- Two of these, side by side with a rod end between them, form the crank of a hand-operated switch.
- Datum: pivot axis, a pin of 8 mm. The x axis runs through the driver.
- Driver: a sleeve of 14 mm at x 26, which must fit closely.
- Rod pin: 23 mm from the pivot, 96° clockwise from the driver. Its ends are 5 mm in diameter and are riveted in.
- The crank swings 164° inside an arch of 39.5 mm inner radius and dips through a window 68 mm long.
- Worst rod force 2.45 kN, shared by the pair; the driver then pushes with about 1.5 kN.
- Greased, indoors. 12,000 a year.

Three holes in a flat plate do this job, so I blank it from 2.5 mm S235 and zinc plate it. Both sides of the crank use the same blank.

The rod pin's hole is the most heavily pressed: 1,225 N on 5 x 2.5 mm is 98 MPa, which mild steel bears.

The outline is part of a disc of 37 mm radius, 2.5 mm inside the arch, so it clears at every angle. It is cut straight 11 mm above the pivot and 13 mm behind it. That leaves about 4 mm of metal round the 14.1 mm driver hole, both above and outside it, which is enough to pierce cleanly in this sheet. Corners are rounded at 8 mm.

The driver hole has only 0.1 mm of play, as play there is felt at the lever. The pivot hole is 8.2 mm and the pin hole 5.1 mm. There is also a spare 6 mm hole, 25 mm from the pivot.

The part in OpenSCAD (millimetres):

```openscad
// Sector.

$fn = 192;

PIVOT_HOLE = 8.2;
SECTOR_R = 37;
SECTOR_T = 2.5;
SECTOR_EDGES = [-13, 11];
SECTOR_CORNER = 8;
CRANK_R = 23;
CRANK_ANGLE = -96;
CRANK_HOLE = 5.1;
SPARE_R = 25;
SPARE_ANGLE = -70;
SPARE_D = 6;
DRIVER_X = 26;
SLEEVE_D = 14;

eps = 0.01;

function polar(radius, angle) = radius * [cos(angle), sin(angle)];

CRANK = polar(CRANK_R, CRANK_ANGLE);
SECTOR_HOLES = [
    [[0, 0], PIVOT_HOLE],
    [[DRIVER_X, 0], SLEEVE_D + 0.1],
    [CRANK, CRANK_HOLE],
    [polar(SPARE_R, SPARE_ANGLE), SPARE_D]
];

module face() {
    offset(r = SECTOR_CORNER) offset(delta = -SECTOR_CORNER)
        intersection() {
            circle(r = SECTOR_R);
            translate([SECTOR_EDGES[0], SECTOR_EDGES[1] - 2 * SECTOR_R])
                square(2 * SECTOR_R);
        }
}

module sector() {
    difference() {
        linear_extrude(height = SECTOR_T) face();
        for (hole = SECTOR_HOLES)
            translate([hole[0][0], hole[0][1], -eps])
                cylinder(d = hole[1], h = SECTOR_T + 2 * eps);
    }
}

sector();
```
